The front of a robot's torso needs its visible cover. The torso is a box 290 mm wide, 282 high and 210 deep, with all eight corners cut off flat. This cover makes the front face and the four front corner facets.

Heights are from the torso's underside. On the front face, the top edge is 78 mm long and the bottom edge 170 mm, both centred. The upright edges run from 90 to 148 mm. On each flank, the top edge is 62 mm long and the bottom edge 98 mm, centred in the depth.

A loudspeaker 108 x 168 mm comes through, centred at 165 mm height; it hangs on its own frame behind. Roof, floor and flanks have flat tabs behind the face to hold the cover. It takes only visitors' knocks, shows no screws, and is painted with the torso. Five a year.

One face and four triangles can come from a single blank, so the corners line up without welding. I use 1.5 mm 5052, which bends well and is stiff enough for a cover that carries nothing.

The full creases are 108 and 171 mm long, and run at different angles. Each facet folds over its full width, 166 mm at the top and 103 mm at the bottom. Bending force goes with length, so a crease slit from both ends to a 32 mm bridge would fold with a third to a fifth of the force. But the bridge would be too weak for a knock on a facet's free corner, which has nothing behind it. It yields at 190 MPa x 32 x 1.5² / 6 = 2280 N mm, so 21 N on the corner of an upper facet, 108 mm out, would bend it for good. Over the full width the corners bear about 100 N, and the longer fold takes some 10 kN, which is light work for a press brake. The facets' free edges stop 1.3 mm short of the box's theoretical edges, which leaves a seam to the neighbouring panels.

The loudspeaker opening is 109.5 x 169.5 mm, 0.75 mm clear all round. There are no screw holes: the face is bonded to the tabs behind it. The cut edges are brushed before painting.

The model, in FreeCAD:

```python
"""Chest shell."""

import math
import FreeCAD as App
import Part
from FreeCAD import Vector

TORSO_D, TORSO_W, TORSO_H = 210, 290, 282
EDGE_LOW, EDGE_HIGH = 90, 148  # what is left of the upright edges
FRONT_TOP, FRONT_BOTTOM, SIDE_TOP, SIDE_BOTTOM = 78, 170, 62, 98  # what is left of the level edges
SHELL_T = 1.5
SEAM = 1.3
SPEAKER = (108, 168, 72)
SPEAKER_Z = 165
UP = Vector(0, 0, 1)
DOWN = Vector(0, 0, -1)


def inset(corners, gaps):
    """An anticlockwise outline with each edge moved in by its own gap."""
    lines = []
    for a, b, gap in zip(corners, corners[1:] + corners[:1], gaps):
        along = (b - a).normalize()
        lines.append((a + Vector(-along.y, along.x, 0) * gap, along))
    return [p + u * ((q - p).cross(v).z / u.cross(v).z) for (p, u), (q, v) in zip(lines[-1:] + lines, lines)]


def polygon(points):
    return Part.Face(Part.makePolygon(points + points[:1]))


def flange(a, b, angle, t, outline):
    """Bends a leg down off the edge a-b of a sheet whose outer face is z = 0; the inner radius is t. outline: (along, out) from a."""
    along = (b - a).normalize()
    hinge = App.Placement(a + DOWN * (2 * t), App.Rotation(along, DOWN.cross(along), DOWN, "XZY"))
    start, end = outline[0].x, outline[1].x
    section = polygon([Vector(start, 0, -2 * t), Vector(end, 0, -2 * t), Vector(end, 0, -t), Vector(start, 0, -t)])
    bend = section.revolve(Vector(0, 0, 0), Vector(1, 0, 0), angle)
    turn = App.Placement(Vector(0, 0, 0), App.Rotation(Vector(1, 0, 0), angle))
    flat = polygon([p + Vector(0, 0, -2 * t) for p in outline])
    leg = flat.extrude(Vector(0, 0, t))
    return [bend.transformed(hinge.toMatrix()), leg.transformed((hinge * turn).toMatrix())]


def face_outline(width, top, bottom):
    """An upright face of the torso, anticlockwise from its bottom edge."""
    half = [(bottom / 2, 0), (width / 2, EDGE_LOW), (width / 2, EDGE_HIGH), (top / 2, TORSO_H)]
    return [Vector(x, y, 0) for x, y in [(-bottom / 2, 0), *half, *[(-x, y) for x, y in half[:0:-1]]]]


def corner_facet(a, b, tip):
    """Bend angle, set-back and outline of the triangle that folds from the edge a-b toward tip."""
    along, reach = (b - a).normalize(), tip - a
    long, u, out = (b - a).Length, reach.dot(along), reach.dot(Vector(along.y, -along.x, 0))
    angle = math.atan2(-reach.z, out)
    setback = 2 * SHELL_T * math.tan(angle / 2)
    corners = [Vector(0, 0, 0), Vector(long, 0, 0), Vector(u, math.hypot(out, reach.z), 0)]
    triangle = inset(corners, [setback, SEAM, SEAM])
    return math.degrees(angle), setback, [Vector(p.x, p.y - setback, 0) for p in triangle]


def torso_shell():
    """A front or back face with the four corner triangles folded from it; its outer face is z = 0."""
    outline, facets = face_outline(TORSO_W, FRONT_TOP, FRONT_BOTTOM), {}
    for k, x, y, side in ((1, 1, 0, SIDE_BOTTOM), (3, 1, TORSO_H, SIDE_TOP), (5, -1, TORSO_H, SIDE_TOP), (7, -1, 0, SIDE_BOTTOM)):
        tip = Vector(x * TORSO_W / 2, y, (side - TORSO_D) / 2)
        facets[k] = corner_facet(outline[k], outline[(k + 1) % 8], tip)
    face = polygon(inset(outline, [facets[k][1] if k in facets else 0 for k in range(8)]))
    sheet = face.extrude(DOWN * SHELL_T)
    legs = []
    for k, (angle, setback, triangle) in facets.items():
        a, b = outline[k], outline[(k + 1) % 8]
        inward = UP.cross(b - a).normalize() * setback
        legs += flange(a + inward, b + inward, angle, SHELL_T, triangle)
    return sheet.multiFuse(legs).removeSplitter()


width, height = SPEAKER[0] + 1.5, SPEAKER[1] + 1.5
opening = Part.makeBox(width, height, SHELL_T, Vector(-width / 2, SPEAKER_Z - height / 2, -SHELL_T))
upright = [e for e in opening.Edges if e.BoundBox.ZLength > SHELL_T / 2]
opening = opening.makeFillet(2, upright)

result = torso_shell().cut(opening)
Part.show(result)
```
